Heavy hinges are screwed to the rear wall of a furnace's two shells, and the wall is only 1.5 mm steel; behind each hinge leaf a part is needed that holds the screws and spreads their load. Datum is the middle screw: three M6 screws stand in a row at 40 mm pitch and go in from outside. At the middle hinge two ribs stand with their facing sides 148 mm apart, centred on the datum, and at the outer hinges an end wall lies 74 mm from it. The hinge pin, 12 mm off the wall and 32 mm from the row, carries up to 1100 N along the wall while the lid is shut; with the lid fully open, its gas springs pull the pin of an outer hinge straight off the lower shell's wall with about 540 N. A fold lies 26 mm from the row on one side, and 37 mm is free inward. Make 240 a year.

The pin's load stands off the wall and tries to peel the leaf away. 1100 N × 12 mm = 13 N m, reacted over the 18 mm from the screws to the leaf's edge, pulls the row with about 700 N. The open lid is worse: 540 N off the wall, 50 mm from the leaf's far edge, pulls the row with up to 540 × 50 / 18 = 1500 N. The thin wall alone would bow under that.

The answer is a bar of S235 behind the wall, 148 × 30 × 4 mm. Its length lets it butt on both ribs, or on the end wall, and be welded there, so the pull goes into sheet standing edge-on. The 30 mm width stays clear of the fold.

Three 8.7 mm holes at 40 mm take pressed-in M6 nuts, because nobody can hold a loose nut once the shell is closed. It is laser cut with 3 mm corners, and one pattern fits all six places.

CAD program (CadQuery, mm):

```python
"""Hinge pad."""

import cadquery as cq

PLATE = 2
CLINCH_HOLE = {4: 5.4, 5: 6.4, 6: 8.7}
CORNER_R = 3  # on cut plates
RIBS = (-425, -75, 75, 425)
BACKING_T = 4  # pads inside the shells
HINGE_HOLES = (-40, 0, 40)
HINGE_PAD = (RIBS[2] - RIBS[1] - PLATE, 30)  # the middle ones butt on two ribs, the outer ones on the end walls


def backing(length, width, holes):
    return (
        cq.Workplane("XY")
        .box(length, width, BACKING_T, centered=(True, True, False))
        .edges("|Z")
        .fillet(CORNER_R)
        .faces(">Z")
        .workplane(origin=(0, 0, 0))
        .pushPoints([(x, 0) for x in holes])
        .hole(CLINCH_HOLE[6])
    )


result = backing(*HINGE_PAD, HINGE_HOLES)
```
